Vine shoots, stakes and stones meet the front of an oil cooler on a tracked carrier. Its fins need a shield that lets the fan's air in.

All sizes are seen from the front, from the lower left of the cooler's four M8 screws.

- Screws: 194 apart across, 268 apart in height.
- Finned core: from 32 left to 222 right, and from 18 to 254 up. Air passes through 13 slots of 190 x 9 in it, 17 apart in height and centred on it.
- A tower tube stands 55 to the left. A panel's edge lies 17 below, and a deck's edge 297 above.
- It is carried by the cooler's flange, whose face is level with the core's.
- At least 30 % of the core's face must stay open, with no opening over 15 mm.
- It must come off for cleaning.
- Mud, rain, hands.
- Quantity: 60 a year.

A flat perforated plate is enough, but it must stand off the core, and the flange, being level with the core's face, does not see to that. It is laser-cut from 2 mm S235 with its holes, which saves buying perforated sheet and trimming it. The edges are broken and it is powder coated. It shares the cooler's four screws, through holes of 9. Clamped straight onto the flange, it would lie on the core, and taking it off for cleaning would free the cooler too. So the screws are M8 x 30, put in from behind, each with a washer and a plain nut that hold the cooler by its flange. The plate goes on over these nuts, 8 off the core, under washers and locknuts of its own.

- The plate is 298 x 293. That leaves 2 to the tube and 4 to the panel, and covers the core on all sides.
- It has 189 holes of 12, in staggered rows 17 apart at a pitch of 19. They open 21,400 mm², or 36 % of the core's 254 x 236. With the plate on the core, their rows would fall on the bars between its slots and leave the air only 3,200 mm², or 5 %, against the 30 % asked. With the plate 8 off, the 36 % count: behind each hole the air can spread through 37.7 x 8, or 300 mm², against the hole's own 113. The gap round the plate's edge is 8 too, under the 15 allowed.
- The webs between holes are at least 7 wide.
- The corners are clipped by 14.
- Of the screws' 30, the cooler's flange and the sheet behind it take 6, the first washer and nut 8.4, the plate 2, and its own washer and locknut 10.8. That leaves 2.8 of thread beyond the locknut.

CAD program (CadQuery, mm):

```python
"""Cooler guard, seen from the front. The lower left screw lies at x = -230, y = 346, and the plate's back at z = 0, on the nuts that hold the cooler, 8 off its core."""

import cadquery as cq

CLEAR = {6: 6.6, 8: 9, 10: 11, 12: 13, 16: 17}
COOLER_U = (-262, -8)
COOLER_V = (364, 600)
COOLER_SCREWS = [(u, v) for u in (-230, -36) for v in (346, 614)]
FAN_CENTRE = (sum(COOLER_U) / 2, sum(COOLER_V) / 2)
GUARD_U, GUARD_V, GUARD_T, GUARD_CORNER, GUARD_HOLE_D, GUARD_PITCH, GUARD_ROWS = (-283, 15), (333, 626), 2, 14, 12, (19, 17), 14


across, up = GUARD_PITCH
guard = (
    cq.Workplane("XY", origin=(GUARD_U[0], GUARD_V[0], 0))
    .box(GUARD_U[1] - GUARD_U[0], GUARD_V[1] - GUARD_V[0], GUARD_T, centered=False)
    .edges("|Z")
    .chamfer(GUARD_CORNER)
)
for stagger in (0, 1):
    guard = (
        guard.faces(">Z")
        .workplane(origin=(sum(GUARD_U) / 2, FAN_CENTRE[1] + (stagger - 0.5) * up, 0))
        .rarray(across, 2 * up, GUARD_ROWS - stagger, GUARD_ROWS // 2)
        .hole(GUARD_HOLE_D)
    )
guard = guard.faces(">Z").workplane(origin=(0, 0, 0)).pushPoints(COOLER_SCREWS).hole(CLEAR[8])

result = guard
```
